A folded steel guard travels with a hydraulic cylinder's rod and covers it; its free end needs guiding along the barrel. Design the pad that does this, one on each side.

- Barrel: painted steel tube, 50 mm across.
- Guard: 3 mm walls, 58 mm apart inside, centred on the barrel.
- Each wall has one 5.5 mm hole, 12 mm below the barrel's axis, for an M5 × 6 button screw from outside. The screw must not touch the barrel.
- Stroke 225 mm; only the guard's own weight and knocks from rubble as load.
- Dust, no regular greasing; replaced when worn.
- 300 a year.

There are 4 mm between wall and barrel on each side. A pad 3 mm thick leaves 1 mm of running room, enough for paint and dust. Phosphor bronze slides on steel with little grease, and wears before the barrel does.

The pad is 18 mm wide and 42 long, with round ends, and its thread sits 12 mm off its middle. So it reaches 21 mm above and below the barrel's axis, and the round barrel touches it at the middle, 9.5 mm clear of the hole's edge.

The M5 thread is cut in the pad itself. A 6 mm screw passes the 3 mm wall and ends flush with the pad's 3 mm, so nothing stands out towards the barrel and no nut is needed. The outline is laser-cut from sheet and tumbled, which takes off the edge that would scrape paint.

CAD program (CadQuery, mm):

```python
"""Guard slider. Guides the guard's free end along the barrel.

The origin is the thread's centre on the face toward the barrel, 12 mm below the barrel's axis; Y points up.
"""

import cadquery as cq

SLIDER_T = 3

slider = (
    cq.Workplane("XY")
    .center(0, 24 / 2)
    .slot2D(24 + 2 * 9, 2 * 9, 90)
    .extrude(SLIDER_T)
    .faces(">Z")
    .workplane(origin=(0, 0, 0))
    .hole(5)
)

result = slider
```
